Nine cameras look out of the side of a robot's tower through separate holes in a grey shell. We need one facing that makes them read as a single dark band from the aisle.

It lies on a flat floor that runs from z = 388 to 1,860 mm above the ground. Light bars on both sides leave 66 mm between them, centred on the cameras' line. Eight round lens rings pass through the facing at z = 420, 503, 772, 1,100, 1,178, 1,455, 1,696 and 1,822. Their collars are 49.6 mm across and 2.8 mm long, under flanges of 54 mm. One upright oval ring, with a collar of 49.4 x 103.4 mm, is centred at z = 903. The rings are held by the facing and must not touch the shell behind it.

Indoors, wiped with shop cleaners, no load but a hand. 250 a year.

The facing is flat, dark and full of holes, so I laser cut it from gloss black acrylic sheet. It needs no tool, and the cut edges come out clean. The laser's heat leaves them under stress, though, and cleaners with alcohol would then craze them. So each cut strip must be annealed before it is glued: two hours at 75 °C, lying flat, then cooled slowly.

Sheet of 3 mm is just thicker than the 2.8 mm collars, so the rings' flanges seat on the strip while their ends stay 0.3 mm off the shell, with a glue line of 0.1 mm included. Order it extruded, to 3 mm ± 5%: the thinnest is then 2.85 mm and still leaves 0.15 mm. Cast sheet sold as 3 mm may be only 2.3 mm thick, and the rings would land on the shell. The strip is 64 mm wide, which leaves 1 mm to the light bar on each side. It runs from z = 390 to 1,858, with corners of 8 mm radius.

The round holes are 50 mm and the oval one 50 x 104 mm, so each ring drops in with a few tenths of play and its flange hides the gap. That leaves 7 mm of acrylic beside every hole. The thinnest place is the 5 mm under the lowest one, so the strip must be carried flat until it is fixed down.

CAD program (build123d, mm):

```python
"""Camera strip, drawn lying on its back: y is the height above the ground, x = 0 the cameras' line, and z the thickness, from the glued face."""

from build123d import *

CUT = Mode.SUBTRACT
PORTS = [(1822, 0), (1696, 10), (1455, 0), (1178, 0), (1100, 0), (925, 12), (772, 0), (503, 0), (420, 0)]  # height above the ground, and the camera's downward tilt, which isn't used here
OVAL_PORT = 925
OVAL_Z = 903
OVAL_H = 104
STRIP_W = 64
STRIP_T = 3
STRIP_Z = (390, 1858)
RING_SEAT = 50

with BuildPart() as strip:
    with BuildSketch():
        with Locations((0, sum(STRIP_Z) / 2)):
            RectangleRounded(STRIP_W, STRIP_Z[1] - STRIP_Z[0], 8)
        with Locations([(0, z) for z, tilt in PORTS if z != OVAL_PORT]):
            Circle(RING_SEAT / 2, mode=CUT)
        with Locations((0, OVAL_Z)):
            SlotOverall(OVAL_H, RING_SEAT, rotation=90, mode=CUT)
    extrude(amount=STRIP_T)

result = strip.part
```
